What is wanted: the wheel body of a school robot car, 20,000 a year. It should look like a real car's metal wheel from outside.
- Datum: the wheel's inboard side, z outward; the wheel is 26 mm wide.
- Tyre: soft rubber, 68 mm outside. Its two beads are 3 mm wide, start 1.6 mm in from each side and have a free bore of 48 mm. Pupils stretch it on by hand.
- Drive: a 12 mm hexagon on the axis from z = 10 to 18, with an M3 thread in its end. The M3 screw's head is 5.6 mm in diameter, on a 7 mm washer.
- Torque: 0.08 N m.
- Ground load: 3.5 N up and 2.45 N sideways.
- Indoors, 10 to 35 °C.

At 20,000 a year a mould pays, and ABS takes a metallised coat well, so the rim is moulded, metallised and lacquered blue.

Each bead sits on a 50 mm seat, stretched 4 % from its free bore, between a 53 mm lip and a low rib. The lips stand 1.5 mm above the seats, which the mould can't release in a straight pull, so two slides form the channel.

The barrel wall is 1.5 to 1.7 mm. At the outboard lip its inside runs on at 23.4 mm radius to the lip's rounded face, which leaves 1.6 mm there. A slimmer lip, with the inside stepped out to 24.7 mm radius at z = 24.4, would hang on a neck only 0.4 mm thick, which fills badly and can break when pupils stretch the tyre on. Twelve spokes widen from about 2.7 mm at the hub to 3.5 mm at the barrel. The face has six mock wheel nuts in small pockets.

The hexagon socket is 12.2 mm across flats and 5 mm deep, with 1° of draft. The coat takes about 0.06 mm of that play. A web 2.5 mm thick closes the socket and takes the screw's clamp. An 8.2 mm recess outside it clears the 7 mm washer.

The part in build123d (millimetres):

```python
"""Rim."""

from math import radians, tan
from build123d import *

UP = (Align.CENTER, Align.CENTER, Align.MIN)
M3_CLEAR = 3.4
WIDTH = 164
TYRE_W = 26
GEAR_T = 18.8
GEAR_Y = 48 - GEAR_T  # the gearbox's inboard face, from the car's middle
COUPLING_L = 25
HEX_AF = 12
COUPLING_GAP = 1
RIM_R, LIP_T = 26.5, 1.6
SEAT_R, BARREL_R = 25, 23.3
BEAD_W, RIB_T, RIB_R, FLANK = 3, 1.2, 26.2, 0.2
SPOKES, SPOKE_ROOT, SPOKE_TIP, SPOKE_Z = 12, 2.6, 3.6, 20
SPOKE_CROWN = [(7, 23.2), (14.5, 25), (24, 22.8)]
HUB_R, HUB_TOP, HUB_FOOT = 8.4, 24, 13
RECESS_D, WEB_T = 8.2, 2.5
HEX_PLAY = 0.2  # of the socket that takes the coupling
LUGS, LUG_R, LUG_POCKET_D, LUG_D, LUG_DEPTH = 6, 7.2, 4.2, 1.6, 2
DRAFT = 1
HUB_SEAT = GEAR_Y + GEAR_T + COUPLING_GAP + COUPLING_L - (WIDTH / 2 - TYRE_W)


def bead_seat():
    """The rim's outside from the inboard lip to the middle: lip, seat and rib."""
    rib = LIP_T + BEAD_W
    return [(RIM_R, LIP_T - FLANK), (SEAT_R, LIP_T), (SEAT_R, rib), (RIB_R, rib + FLANK), (RIB_R, rib + RIB_T - FLANK), (SEAT_R, rib + RIB_T)]


lean, half = tan(radians(DRAFT / 2)), bead_seat()
with BuildPart() as spoke:
    with BuildSketch(Plane.XY.offset(SPOKE_Z)):
        (root, _), _, (tip, _) = SPOKE_CROWN
        Polygon((root, -SPOKE_ROOT / 2), (tip, -SPOKE_TIP / 2), (tip, SPOKE_TIP / 2), (root, SPOKE_ROOT / 2), align=None)
    extrude(amount=TYRE_W - SPOKE_Z, taper=2 * DRAFT)
    with BuildSketch(Plane.XZ):
        with BuildLine():
            ThreePointArc(*SPOKE_CROWN)
            Polyline(SPOKE_CROWN[0], (root, SPOKE_Z), (tip, SPOKE_Z), SPOKE_CROWN[2])
        make_face()
    extrude(amount=SPOKE_TIP, both=True, mode=Mode.INTERSECT)
    fillet(spoke.edges().filter_by(GeomType.ELLIPSE), 0.5)
with BuildPart() as rim:
    with BuildSketch(Plane.XZ) as section:
        with BuildLine():
            face, mouth = TYRE_W - LIP_T / 2, BARREL_R + 0.1  # no step inside the outboard lip, which would thin its neck
            Polyline((mouth, face), (BARREL_R, SPOKE_Z), (BARREL_R + SPOKE_Z * lean, 0),
                     (RIM_R, 0), *half, *[(r, TYRE_W - z) for r, z in reversed(half)], (RIM_R, face))
            ThreePointArc((RIM_R, face), ((RIM_R + mouth) / 2, TYRE_W), (mouth, face))
        make_face()
        floor = HUB_SEAT + WEB_T
        Polygon((M3_CLEAR / 2, HUB_FOOT), (HUB_R - 0.1, HUB_FOOT), (HUB_R, SPOKE_Z), (HUB_R - 0.1, HUB_TOP - 0.6), (HUB_R - 1.5, HUB_TOP), (RECESS_D / 2 + 0.4, HUB_TOP), (RECESS_D / 2, HUB_TOP - 0.4),
                (RECESS_D / 2 - 0.1, floor), (M3_CLEAR / 2, floor), align=None)
        fillet([v for v in section.vertices() if abs(v.X - SEAT_R) < 0.01 or (abs(v.Y - floor) < 0.01 and v.X > M3_CLEAR)], LIP_T / 4)
    revolve(axis=Axis.Z)
    with PolarLocations(0, SPOKES):
        add(spoke.part)
    with BuildSketch(Plane.XY.offset(HUB_SEAT)):
        RegularPolygon((HEX_AF + HEX_PLAY) / 2, 6, major_radius=False)
    extrude(amount=HUB_FOOT - HUB_SEAT, taper=-DRAFT, mode=Mode.SUBTRACT)
    with Locations((0, 0, HUB_TOP - LUG_DEPTH)), PolarLocations(LUG_R, LUGS, 45):
        Cone(LUG_POCKET_D / 2 - 0.3, LUG_POCKET_D / 2 + 0.1, 2 * LUG_DEPTH, align=UP, mode=Mode.SUBTRACT)
        with Locations((-0.2, 0)):
            Cone(LUG_D / 2, LUG_D / 2 - 0.1, LUG_DEPTH - 0.8, align=UP)  # mock wheel nuts

result = rim.part
```
